This floor of a toy car, 30,000 a year, carries everything else. Take x rearwards from midway between the axles, y to the right. Upright plates 2.5 mm thick at y ±22.25 pass lugs down through it, 11 mm wide at x -31.25 and 20 mm at x 35.75, with 2 mm screws from below at x ±22.8. Motor supports have 8 × 2.5 mm tabs at x 35.4, y -11.55 and 16.25. A gear 26.4 mm across and 2 mm wide reaches through it at x 31.25, y -17.5, its axis 7.4 mm below the top; it drifts 0.3 mm sideways. A 56 g battery holder hangs on 2 mm screws at x ±20, y 3, and two 1.3 mm leads rise at x 50. Wheels of 17 mm radius at x ±31.25 start at y ±34, a pulley on each axle at y -28. A rubber band 1.4 mm square joins the pulleys at y -30, its two runs 8 mm above and below the axles. The car may be 160 × 110 mm.

The floor is a flat board with many openings and no heavy load, so I cut it by laser from 2.5 mm plywood. Each slot is 0.3 mm longer and wider than the lug or tab that it takes, so a child can drop the boards in.

At the underside, 4.9 mm above its axis, the gear is 24.5 mm long. A slot of 27 × 3.6 mm leaves 1.3 mm at each end and 0.8 mm at each side, more than the 0.3 mm drift. It also leaves a strip of only 1.55 mm beside the left rear lug, the board's weakest place.

The plates' screws pass through 2.2 mm holes. The battery holder's screws cut their thread in 1.5 mm pilots. A 3.5 mm hole passes both leads. Beside the wheels the edge draws in to y = ±26, 2 mm short of the pulley; between and beyond them it widens to ±36 for steps and bumpers, 132 mm long overall. The left step stands inside the band's loop: the upper run passes 8 - 7.4 = 0.6 mm above it, so the step must stay flat.

CAD program (FreeCAD, mm):

```python
"""Chassis."""

import math
import FreeCAD as App
import Part
from FreeCAD import Vector

PLY = 2.5  # three-ply basswood modelling sheet
SLOT_PLAY = 0.3
WHEELBASE = 62.5
AXLE_X = WHEELBASE / 2
AXLE_DROP = 7.4  # top of the chassis to the axles
SIDE_Y = 22.25  # middle of each side plate
SCREW_HOLE, PILOT_HOLE = 2.2, 1.5
SIDE_SCREW_X = 22.8
MODULE = 0.5
PINION_TEETH = 10
GEAR_TEETH = 50
GEAR_Y = -17.5
CENTRES = MODULE * (PINION_TEETH + GEAR_TEETH) / 2 + 0.25  # the teeth run without a break from 15.0 to 15.5; the plays add up to 0.2 each way
CAN_FLATS = 15.4
CAN_L = 20.3
CAP_L = 4.8
MOTOR_L = CAN_L + CAP_L
MOTOR_RISE = AXLE_DROP + CAN_FLATS / 2
MOTOR_X = AXLE_X + math.sqrt(CENTRES**2 - MOTOR_RISE**2)
MOTOR_FACE_Y = -10.3
BOARD_TAB, TAB_OFFSET = 8, 2  # set back, so that a driver passes behind the rear axle
MOTOR_PLAY = 0.2
MOTOR_BOARD_YS = (MOTOR_FACE_Y - PLY / 2, MOTOR_FACE_Y + MOTOR_L + MOTOR_PLAY + PLY / 2)
BOX_Y = 3
BOX_SCREW_X = 20
SILL_Y, CHASSIS_Y = 26, 36
CHASSIS_EDGE = [(-66, 5), (-60, 20.5), (-61.5, 23), (-61.5, 28), (-56.5, CHASSIS_Y), (-49.5, CHASSIS_Y), (-49.5, SILL_Y),
                (-14.5, SILL_Y), (-6, CHASSIS_Y), (13.5, CHASSIS_Y), (13.5, SILL_Y),
                (51, SILL_Y), (51, CHASSIS_Y), (55, CHASSIS_Y), (59.5, SILL_Y), (66, 23), (66, 16.5), (60.5, 13.5), (55.5, 6)]
BUMPER_WINDOW = [(-62.5, 3.5), (-58.5, 3), (-56, 7), (-56, 17.5), (-57.5, 17.5)]
FRONT_LOOP = [(-58.5, 25.5), (-54, 25.5), (-52, 28), (-52, 33), (-55.5, 33), (-58.5, 28.5)]
REAR_LOOP = [(57, 15), (63.5, 18), (63.5, 21.5), (57, 24)]
GEAR_SLOT_L, GEAR_SLOT_W = 27, 3.6
LEAD_HOLE_AT, LEAD_HOLE_D = (50, 0), 3.5
SPARE_HOLE_AT, SPARE_HOLE_D = (1, 17), 2
LUG_W = 11
REAR_LUG_W = 20  # it backs the gear while the axle is pushed through
LUGS = ((-AXLE_X, LUG_W), (AXLE_X + (REAR_LUG_W - LUG_W) / 2, REAR_LUG_W))  # middle and width


def both_halves(half):
    """The outline that is symmetric about y = 0, from the points of its right half."""
    return half + [(x, -y) for x, y in reversed(half) if y]


def shape(points):
    """A piece of the sheet's thickness from its corners, whichever way round they run."""
    outline = Part.makePolygon([Vector(x, y, 0) for x, y in points + points[:1]])
    return Part.Face(outline).extrude(Vector(0, 0, PLY))


def pair(points):
    """A window of the right half, and its mirror image."""
    return [shape(points), shape([(x, -y) for x, y in points])]


def slot(x, y, length, width):
    """A rectangular slot through the sheet, from its middle."""
    return Part.makeBox(length, width, PLY, Vector(x - length / 2, y - width / 2, 0))


def hole(x, y, diameter):
    """A round hole through the sheet."""
    return Part.makeCylinder(diameter / 2, PLY, Vector(x, y, 0))


cuts = []
for window in (BUMPER_WINDOW, FRONT_LOOP, REAR_LOOP):
    cuts += pair(window)
# side plates: lug slots and screw holes
for y in (-SIDE_Y, SIDE_Y):
    for x, width in LUGS:
        cuts.append(slot(x, y, width + SLOT_PLAY, PLY + SLOT_PLAY))
    for x in (-SIDE_SCREW_X, SIDE_SCREW_X):
        cuts.append(hole(x, y, SCREW_HOLE))
# slots for the motor boards and the gear
for y in MOTOR_BOARD_YS:
    cuts.append(slot(MOTOR_X + TAB_OFFSET, y, BOARD_TAB + SLOT_PLAY, PLY + SLOT_PLAY))
cuts.append(slot(AXLE_X, GEAR_Y, GEAR_SLOT_L, GEAR_SLOT_W))
# pilots for the battery box
for x in (-BOX_SCREW_X, BOX_SCREW_X):
    cuts.append(hole(x, BOX_Y, PILOT_HOLE))
# the leads' hole behind the motor, and an open hole in the cockpit floor
cuts.append(hole(*LEAD_HOLE_AT, LEAD_HOLE_D))
cuts.append(hole(*SPARE_HOLE_AT, SPARE_HOLE_D))

chassis = shape(both_halves(CHASSIS_EDGE)).cut(cuts)

result = chassis
Part.show(result)
```
